Two of these, side by side, join elbow and hand in each arm of a humanoid robot. That makes 40 a year.

At the elbow end, a metal block has a socket 12.1 mm wide and 16 mm deep. At the other end, the nylon hand has one 12.3 mm wide, also 16 mm deep. The two mouths face each other, 99 mm apart. An M3 screw crosses each socket 8 mm below its mouth, and both screws are parallel.

Worst load: the elbow drives at its peak of 5.7 N m while the hand is jammed, 255 mm from the elbow axis. The block's mouth is 66 mm from that axis. Both rods share the bending equally. Weight out here costs shoulder torque.

The jammed hand pushes with 5.7 / 0.255 = 22 N. At the block's mouth, 189 mm away, that bends each rod with 2.1 N m.

A 12 mm tube with a 1 mm wall has a section modulus of 88 mm³, so the stress is 24 MPa, far below what 6061-T6 bears. Solid bar would weigh 40 g instead of 12, for strength that nothing uses.

The tube is a stock size. It is sawn to 131 mm, which fills both sockets to the bottom, and cross-drilled 3.4 mm wide, 8 mm from each end. The holes lie inside the sockets and so away from the highest bending, which is at the mouth. The ends are alike, so the rod can't be fitted the wrong way round.

CAD program (CadQuery, mm):

```python
"""Forearm rod."""

import cadquery as cq

FOREARM = 165
CLEAR = {2: 2.4, 2.5: 2.9, 3: 3.4, 4: 4.5, 5: 5.5}
FORE_ROD_D = 12
ROD_WALL = 1
SOCKET = 16
BLOCK = 26
FORE_BLOCK_Z = 40

FORE_ROD = FOREARM + 2 * SOCKET - FORE_BLOCK_Z - BLOCK
d = FORE_ROD_D
length = FORE_ROD

tube = cq.Workplane("XY").circle(d / 2).circle(d / 2 - ROD_WALL).extrude(length)
bores = (
    cq.Workplane("YZ")
    .pushPoints([(0, z) for z in (SOCKET / 2, length - SOCKET / 2)])
    .circle(CLEAR[3] / 2)
    .extrude(d, both=True)
)

result = tube.cut(bores)
```
